- Clamps the bent neck of a robot's welding torch to the torch body, and lets it be changed by hand tools.
- Datum: the end face of the body; the neck leads away from it.
- Body: brass, thread M24 × 1.5 over its last 17 mm. An insulating bush surrounds it up to 14 mm behind the end face.
- Neck: a 15 mm copper tube with a fixed collar 22 mm in diameter, whose shoulder stands 8 mm in front of the end face.
- An insulating cover with a 30.1 mm bore is bonded over this part and has the spanner flats.
- A collision bends the joint with up to 10 N m before the torch mount yields.
- The joint carries welding current and gets hot.
- One per robot, 200 a year.

The nut is a union nut: a thread at one end and an inward lip at the other that pulls the neck's collar onto the body. At a clamp force of 10/0.011 = 910 N, 10 N m would just tip the collar over its rim of 11 mm radius. To keep the whole ring between tube and rim closed, so that the current keeps its full face, the nut must clamp with at least 4 × 11 × 10 000/(11² + 7.5²) = 2500 N. An M24 thread gives that with little effort, at about 0.2 × 2500 × 0.024 = 12 N m. The torch mount would yield to that at 10 N m, so the aluminium sleeve round the bush, which is pinned to the body, must be held with a strap wrench while the nut is tightened.

I make it 24 mm long and 30 mm in diameter. It reaches 13 mm back over the body, so nearly nine turns engage and 1 mm stays free before the bush. The wall outside the thread is 3 mm. The lip is also 3 mm thick, with a 15.5 mm hole that passes the tube but not the collar.

Brass C360 turns fast, and it expands with the brass body, so heat doesn't loosen the joint. There are no flats on the nut, as the bonded cover has them. It is turned from bar and tapped.

The model, in CadQuery:

```python
"""Torch nut. The body's end face is at z = 292 (CORE_END), and the neck leads away from it toward +z."""

import cadquery as cq

LEAD = 0.5  # lead-in chamfers
BARREL_END = 272
CORE_D = 24
CORE_END = 292
NECK_TUBE = 15

UNION_D, NUT_START, NUT_LIP, NUT_TOP = 30, BARREL_END + 7, CORE_END + 8, CORE_END + 11  # the brass nut inside its cover

result = (
    cq.Workplane("XY", origin=(0, 0, NUT_START))
    .circle(UNION_D / 2)
    .extrude(NUT_TOP - NUT_START)
    .faces("<Z or >Z")
    .edges()
    .chamfer(LEAD)
    .faces("<Z")
    .workplane()
    .hole(NECK_TUBE + 0.5)
    .faces("<Z")
    .workplane()
    .hole(CORE_D - 1.5, NUT_LIP - NUT_START)
    .faces("<Z")
    .workplane()
    .hole(CORE_D, CORE_END + 2.5 - NUT_START)
    .faces("<Z")
    .edges(cq.selectors.RadiusNthSelector(0))
    .chamfer(0.3)
    .faces(">Z")
    .edges(cq.selectors.RadiusNthSelector(0))
    .chamfer(0.3)
)
```
